Lower front panel of the hood over a measuring bridge's beam; it travels with the bridge. In mm: x from the base's left edge, y back from the legs' front, z from the floor.

- Front face at y −285, from x 75 to 2500.
- End caps behind it: M4 at x 140, 2270, 2474; z 2570, 2820.
- Upper panel: meets it at z 3120; five M4 from x 220 to 2190, y −265.
- Trim rail in front: five M4 from x 220 to 2190, at z 2885 and 3085, and one at x 1287.5, z 3095.
- Slot lip below: five M4 from x 250 to 1850, y −228.
- Underside at z 2498. The ram passes down through it, x 285 to 1935, y −165 to −15.
- Right leg: front at y 0, from x 2040.
- 20 a year.

The panel rides on the bridge, so it is 2 mm aluminium 5052, laser-cut and folded: about 10 kg, where steel would be near 28.

A flat sheet 2,425 mm long would flutter, so every long edge is folded. The top turns in by 30 mm, where the upper panel is screwed on. The bottom turns in through two 45 degree bends, a bevel of 35 mm.

The underside is cut to suit the ram. Up to x 1950 it is only a 35 mm strip, wide enough for the lip's screws. Beyond the ram's last position it widens to 249 mm and closes the space before the right leg, 1 mm short of it.

Rows of five screws over nearly two metres won't match exactly from piece to piece. Their holes are slots of 4.5 x 6.5 mm, which an M4 button head still covers. The single middle hole is round, and locates the trim rail on the panel.

The two end caps are separate weldments with holes up to 2,334 mm apart, and round 4.5 mm holes on M4 screws would take up only 0.5 mm of error between them. So the two holes at x 140 are slots of 4.5 x 8.5 mm along x, under 12 mm washers, which take up 2.5 mm. The four round holes on the right locate the panel.

The model, in build123d:

```python
"""Hood front."""

import math
from typing import NamedTuple
from build123d import *

RIGHT = (1, 0, 0)
FRONT = (0, -1, 0)
BACK = (0, 1, 0)
DOWN = (0, 0, -1)
UP = (0, 0, 1)
SKIN = 2
SEAM = 1
LEG_TOP = 2500
MAIN_LEG_X = (2040, 2500)
LEFT_LEG_X = (-90, 160)
RISER_W = (140, 300)
HOOD_X, HOOD_SEAM = (LEFT_LEG_X[0], MAIN_LEG_X[1]), 75
HOOD_FACE, HOOD_TOP = -285, 3405
HOOD_END_T = 6
BAND_Z = (2855, 3115)
BAND_T = 4
HOOD_FRONT = [(-250, LEG_TOP - SKIN), (HOOD_FACE, 2533), (HOOD_FACE, BAND_Z[1] + 5), (-237, HOOD_TOP), (-210, HOOD_TOP)]
HOOD_FLANGE_X, HOOD_FLANGE = (170, 2240), 30  # where the upper and the lower front panel are screwed together
RAM_SLOT_X = (160, 1950)
RISER_X = [(HOOD_X[0] + HOOD_END_T, HOOD_X[0] + HOOD_END_T + RISER_W[0]), (HOOD_X[1] - HOOD_END_T - RISER_W[1], HOOD_X[1] - HOOD_END_T)]
RISER_X.append((RISER_X[1][0] - RISER_W[0], RISER_X[1][0]))  # the inner one, on the main leg
HOOD_CAP_SHIFT = RISER_X[1][1] - LEFT_LEG_X[1]
CLEARANCE = {3: 3.2, 4: 4.5, 5: 5.5, 6: 6.6, 8: 9, 10: 11, 12: 13.5}
SLOT_PLAY = 2
CAP_SLOT_PLAY = 4  # at the left end cap, under washers of 12
BASED = (Align.CENTER, Align.CENTER, Align.MIN)


def frame(at, z=UP, x=None):
    return Plane(at, x_dir=x, z_dir=z).location


def point(place, p):
    return tuple((place * Pos(*p)).position)


def way_of(place, way):
    return tuple(Vector(point(place, way)) - place.position)


def along(p, way, distance):
    return tuple(Vector(p) + Vector(way) * distance)


def spread(first, last, count):
    return [round(first + (last - first) * k / (count - 1), 1) for k in range(count)]


def bend_radius(t):
    return 1.25 * t


class Row(NamedTuple):
    """Screws or dowels of one size: the way that their heads look, what they pass before the thread, and their seats."""

    kind: str
    d: int
    length: int
    grip: float
    way: tuple
    seats: list

    def on(self, *places):
        return self._replace(way=way_of(places[0], self.way), seats=[point(place, s) for place in places for s in self.seats])

    def over(self, washer):
        return self._replace(grip=self.grip + washer[2], seats=[along(s, self.way, washer[2]) for s in self.seats])


def grid(xs, ys, zs):
    return [(x, y, z) for x in xs for y in ys for z in zs]


BUTTON = "Button screw"
DOWEL = "Dowel"
HOOD_CAP_HOLES = (RISER_X[0][0] + 20, LEFT_LEG_X[1] - 20)
HOOD_FRONT_SCREWS = Row(
    BUTTON, 4, 8, SKIN, FRONT, grid([HOOD_CAP_HOLES[1]] + [x + HOOD_CAP_SHIFT for x in HOOD_CAP_HOLES], [HOOD_FACE], (2570, 2820))
)
LEFT_CAP_SCREWS = HOOD_FRONT_SCREWS._replace(seats=HOOD_FRONT_SCREWS.seats[:2])
RIGHT_CAP_SCREWS = HOOD_FRONT_SCREWS._replace(seats=HOOD_FRONT_SCREWS.seats[2:])  # these locate the panel
HOOD_FLANGE_SCREWS = Row(BUTTON, 4, 10, 2 * SKIN, DOWN, grid(spread(220, 2190, 5), [HOOD_FACE + 20], [HOOD_FRONT[2][1] - SKIN]))
BAND_SCREWS = Row(BUTTON, 4, 6, SKIN, BACK, grid(spread(220, 2190, 5), [HOOD_FACE + SKIN], (BAND_Z[0] + 30, BAND_Z[1] - 30)))
BAND_FACE_SCREW = Row(BUTTON, 4, 12, BAND_T + SKIN, FRONT, [((HOOD_SEAM + HOOD_X[1]) / 2, HOOD_FACE - BAND_T, BAND_Z[1] - 20)])
SLOT_LIP_SCREWS = Row(BUTTON, 4, 6, SKIN, UP, grid(spread(250, 1850, 5), [-228], [LEG_TOP]))


def holes(seats, way, d, depth, start=0):
    """Holes that go down from seats which look along the way."""
    with Locations(*(frame(along(seat, way, -start - depth), way) for seat in seats)):
        Cylinder(d / 2, depth, align=BASED, mode=Mode.SUBTRACT)


def clearance(*rows):
    for row in rows:
        holes(row.seats, row.way, row.d if row.kind == DOWEL else CLEARANCE[row.d], row.grip)


def slotted_clearance(*rows, play=SLOT_PLAY):
    """Holes drawn out along x, no further than the screws' heads or washers cover them."""
    for row in rows:
        with BuildSketch(*(Plane(seat, x_dir=RIGHT, z_dir=row.way) for seat in row.seats)) as section:
            SlotCenterToCenter(play, CLEARANCE[row.d])
        extrude(section.sketch, -row.grip, mode=Mode.SUBTRACT)


def trimmed(face, origin, way):
    """What lies of a polygon beyond the plane through the origin."""
    kept = []
    for a, b in zip(face, face[1:] + face[:1]):
        ha, hb = (a - origin).dot(way), (b - origin).dot(way)
        kept += [a] * (ha > -1e-6) + ([a + (b - a) * (ha / (ha - hb))] if ha * hb < -1e-9 else [])
    return kept


def folded(t, inward, *faces):
    """Sheet metal of thickness t behind flat faces. Each further face starts with its bend, on an edge of an earlier one."""
    faces, r, bends = [[Vector(p) for p in face] for face in faces], bend_radius(t), []
    first = Face(Wire.make_polygon(faces[0])).normal_at()
    normals, flats = [first * math.copysign(1, first.dot(Vector(inward)))], list(faces)
    for k, (a, b, *_) in enumerate(faces[1:], 1):
        edge = (b - a).normalized()
        offs = [[p - a - edge * (p - a).dot(edge) for p in face] for face in faces]
        parent = next(j for j in range(k) if sum(off.length < 1e-4 for off in offs[j]) > 1)
        back, out = (max(offs[j], key=lambda off: off.length).normalized() for j in (parent, k))
        axis, turn, convex = out.cross(back).normalized(), out.get_angle(-back), out.dot(normals[parent]) > 0
        normals.append(normals[parent].rotate(Axis((0, 0, 0), axis), turn))
        setback = (r + t * convex) * math.tan(math.radians(turn) / 2)
        for j, way in ((parent, back), (k, out)):
            flats[j] = trimmed(flats[j], a + way * setback, way)
        bends.append((a, edge, axis, turn, r + t if convex else -r, (parent, a + back * setback, back), (k, a + out * setback, out)))
    solids = [Solid.extrude(Face(Wire.make_polygon(flat)), normal * t) for flat, normal in zip(flats, normals)]
    for a, edge, axis, turn, centre, *sides in bends:
        runs = [[(p - a).dot(edge) for p in flats[j] if abs((p - start).dot(way)) < 1e-4] for j, start, way in sides]
        (parent, start, _), low, high = sides[0], max(map(min, runs)), min(map(max, runs))
        p, q, n = start + edge * low, start + edge * high, normals[parent]
        solids.append(Solid.revolve(Face(Wire.make_polygon([p, q, q + n * t, p + n * t])), turn, Axis(p + n * centre, axis)))
    add(solids)


def strip(axis, span, profile):
    """The faces of a sheet whose bends all run along one axis."""
    place = {"X": lambda s, u, v: (s, u, v), "Y": lambda s, u, v: (u, s, v), "Z": lambda s, u, v: (u, v, s)}[axis]
    return [[place(span[0], *a), place(span[1], *a), place(span[1], *b), place(span[0], *b)] for a, b in zip(profile, profile[1:])]


def hood_flange():
    y, z = HOOD_FRONT[2]
    return strip("X", HOOD_FLANGE_X, [(y, z), (y + HOOD_FLANGE, z)])


faces = strip("X", (HOOD_SEAM, HOOD_X[1]), HOOD_FRONT[:3])
y, z = HOOD_FRONT[0]
floor = [(HOOD_SEAM, y), (HOOD_X[1], y), (HOOD_X[1], -SEAM), (RAM_SLOT_X[1], -SEAM), (RAM_SLOT_X[1], y + 35), (HOOD_SEAM, y + 35)]
with BuildPart() as panel:
    folded(SKIN, BACK, *faces, *hood_flange(), [(u, v, z) for u, v in floor])
    clearance(RIGHT_CAP_SCREWS, BAND_FACE_SCREW)
    slotted_clearance(LEFT_CAP_SCREWS, play=CAP_SLOT_PLAY)
    slotted_clearance(HOOD_FLANGE_SCREWS, BAND_SCREWS, SLOT_LIP_SCREWS)

result = panel.part
```
